A load stop under a roller conveyor needs a beam to carry its guides and actuator, 400 a year, indoors. From the beam's middle and top face, it hangs by M5 screws from nuts 302 mm to each side, over 25.4 mm square spacers 35 mm high, and plates 321 mm from the middle limit its length. Two guide barrels of 18 mm are pressed in upright at ±75 mm, a 10 mm rod rises through the middle from an actuator below with M4 screws 46 mm apart, a guard lies on top with M4 screws at ±120, and a small sensor hangs below with M3 screws at 176 and 208 mm toward the front; a magazine's knock puts 300 N sideways on each barrel.

A knock bends and twists the beam at once, which calls for a closed section. I saw 25.4 mm square tube with 3.2 mm walls, in 6063-T6, to 636 mm.

The barrels pass through both walls and are held at two heights, so they stay upright when hit. Sideways bending there is 300 N × 227 mm = 68 N m. With the 18 mm holes taken off, the section modulus is about 1,620 mm³, which gives 42 N/mm², well below the alloy's yield.

A screw through the whole tube would squash it. The end screws therefore clamp only the top wall, through 5.5 mm holes, and 11 mm holes in the bottom wall let their heads and the key in. The small fittings get threads cut in the wall. All holes are drilled in one jig, because the barrels and the rod must run parallel. The barrels are only 0.06 mm larger than their holes, and a drill can cut wider than that, so the 18 mm holes are drilled small and reamed to 18 H7, through both walls in one pass.

The model, in FreeCAD:

```python
"""Stop beam. Square tube along y, its front toward -y; the end screws clamp its top wall, and are reached through the bottom one.
The origin is at the tube's centre, 12.7 below the top face."""

import FreeCAD as App
import Part
from FreeCAD import Vector

CLEAR = {3: 3.4, 4: 4.5, 5: 5.5, 6: 6.6, 8: 9}  # ISO 273 clearance holes
SIDES = (-1, 1)
PLATE_Y = (-232, 416)
RAIL_W = 42
WEB_Y = (PLATE_Y[0] + RAIL_W, PLATE_Y[1] - RAIL_W)
SPAN, MID_Y = WEB_Y[1] - WEB_Y[0], sum(WEB_Y) / 2
FLANGE_LINE = 22
STOP_PIN_Y = (-75, 75)
STOP_TUBE = 25.4
STOP_WALL = 3.175
STOP_REACH = SPAN / 2 + RAIL_W - 6
STOP_ACCESS = 11
STOP_BEAM_SCREWS = [s * (SPAN / 2 + RAIL_W - FLANGE_LINE) for s in SIDES]
BARREL_D = 18
ACTUATOR_SCREWS = 46
PUSH_ROD_D = 10
LINK_Y, LINK_SCREWS = -100, 32
GUARD_SCREW_Y = (-120, 120)


def bar(width):
    """A square bar along y, as long as the beam."""
    return Part.makeBox(width, 2 * STOP_REACH, width, Vector(-width / 2, -STOP_REACH, -width / 2))


def holes(d, depth, points):
    """Cutters for vertical holes that go that depth each way from the points."""
    return [Part.makeCylinder(d / 2, 2 * depth, Vector(x, y, z - depth)) for x, y, z in points]


wall = (STOP_TUBE - STOP_WALL) / 2
beam = bar(STOP_TUBE).cut(bar(STOP_TUBE - 2 * STOP_WALL))

cutters = holes(BARREL_D, STOP_TUBE, [(0, y, 0) for y in STOP_PIN_Y])
cutters += holes(PUSH_ROD_D + 2, STOP_TUBE, [(0, 0, 0)])
cutters += holes(4, STOP_WALL, [(0, k * ACTUATOR_SCREWS / 2, -wall) for k in SIDES])
cutters += holes(4, STOP_WALL, [(0, y, wall) for y in GUARD_SCREW_Y])
cutters += holes(CLEAR[5], STOP_WALL, [(0, y, wall) for y in STOP_BEAM_SCREWS])
cutters += holes(STOP_ACCESS, STOP_WALL, [(0, y, -wall) for y in STOP_BEAM_SCREWS])
cutters += holes(3, STOP_WALL, [(0, LINK_Y - MID_Y + k * LINK_SCREWS / 2, -wall) for k in SIDES])

result = beam.cut(cutters).removeSplitter()
Part.show(result)
```
